- Joins a centrifuge's motor to three soft rubber buffers, so that the spinning group can find its own centre.
- It is also ballast. The group needs about 0.3 kg more, low down and far from the rotor, to keep its tilting resonance near 1,800 rpm; it runs at up to 14,800 rpm.
- Datum: the motor's axis and its mounting face, which looks down.
- Motor: 63 mm across, three M4 threads 7 mm deep at radius 22 mm, at 90°, 210° and 330°.
- Buffers: 10 mm across, each with an M4 stud 10 mm long pointing up, at radius 42 mm, at 30°, 150° and 270°.
- On the axis a 15 mm washer and a screw head turn with the shaft and reach 8 mm below the mounting face.
- A power supply's tall parts begin 48.6 mm from the axis, toward 90°.
- Load: 66 N of rotating imbalance.
- One per machine, 4,000 a year.

Mass is wanted here, so the plate is 8 mm steel where strength alone would need far less. Its area of about 5,200 mm² gives 5,200 × 8 × 7.85 / 10⁶ = 0.33 kg. S235 is cheap weight, and a laser cuts the outline from flat plate. Drilling, tapping and zinc plating follow.

The body is a disc of 80 mm. Three lobes, 18 mm wide, reach out to the buffers and end at radius 51 mm. A plain disc of that radius would run into the power supply, while the lobes pass well clear of it.

The buffers' studs screw into tapped holes and find 8 mm of thread. The motor's screws pass through 4.5 mm holes from below, midway between the lobes.

The 18 mm hole in the middle leaves 1.5 mm round the turning washer. At 8 mm the plate is also just thick enough for the screw head to end level with its underside.

The model, in FreeCAD:

```python
"""Motor plate. Its underside lies on z = 0, and the motor's mounting face on z = 8."""

from math import cos, hypot, radians, sin, sqrt

import FreeCAD as App
import Part
from FreeCAD import Vector

DAMPER_R = 42
DAMPER_ANGLES = (30, 150, 270)
MOTOR_PCD = 44
BALLAST_D, BALLAST_T = 80, 8  # the motor plate's mass keeps the tilting resonance low
DAMPERS = [(DAMPER_R * cos(radians(a)), DAMPER_R * sin(radians(a))) for a in DAMPER_ANGLES]
MOTOR_SCREWS = [(-MOTOR_PCD / 2 * cos(radians(a)), -MOTOR_PCD / 2 * sin(radians(a))) for a in DAMPER_ANGLES]
CLEAR_4 = 4.5

Z = Vector(0, 0, 1)
disc_r = BALLAST_D / 2
arm_r = 18 / 2
fillet_r = 3

# One arm along +x: the fillet's centre, its end on the disc and its middle
fy = arm_r + fillet_r
fx = sqrt((disc_r + fillet_r) ** 2 - fy ** 2)
tx, ty = (c * disc_r / (disc_r + fillet_r) for c in (fx, fy))
dx, dy = tx - fx, ty - fy - fillet_r
mx, my = (c + fillet_r * d / hypot(dx, dy) for c, d in ((fx, dx), (fy, dy)))

arm = [
    Vector(tx, -ty, 0),
    Vector(mx, -my, 0),
    Vector(fx, -arm_r, 0),
    Vector(DAMPER_R, -arm_r, 0),
    Vector(DAMPER_R + arm_r, 0, 0),
    Vector(DAMPER_R, arm_r, 0),
    Vector(fx, arm_r, 0),
    Vector(mx, my, 0),
    Vector(tx, ty, 0),
    # the disc's edge, up to the next arm
    Vector(disc_r * cos(radians(60)), disc_r * sin(radians(60)), 0),
    App.Rotation(Z, 120).multVec(Vector(tx, -ty, 0)),
]

edges = []
for a in DAMPER_ANGLES:
    p = [App.Rotation(Z, a).multVec(v) for v in arm]
    edges += [
        Part.Arc(p[0], p[1], p[2]).toShape(),
        Part.LineSegment(p[2], p[3]).toShape(),
        Part.Arc(p[3], p[4], p[5]).toShape(),
        Part.LineSegment(p[5], p[6]).toShape(),
        Part.Arc(p[6], p[7], p[8]).toShape(),
        Part.Arc(p[8], p[9], p[10]).toShape(),
    ]
part = Part.Face(Part.Wire(edges)).extrude(Vector(0, 0, BALLAST_T))

for places, d in (([(0, 0)], 18), (DAMPERS, 4), (MOTOR_SCREWS, CLEAR_4)):
    for x, y in places:
        part = part.cut(Part.makeCylinder(d / 2, BALLAST_T + 2, Vector(x, y, -1)))

result = part
Part.show(result)
```
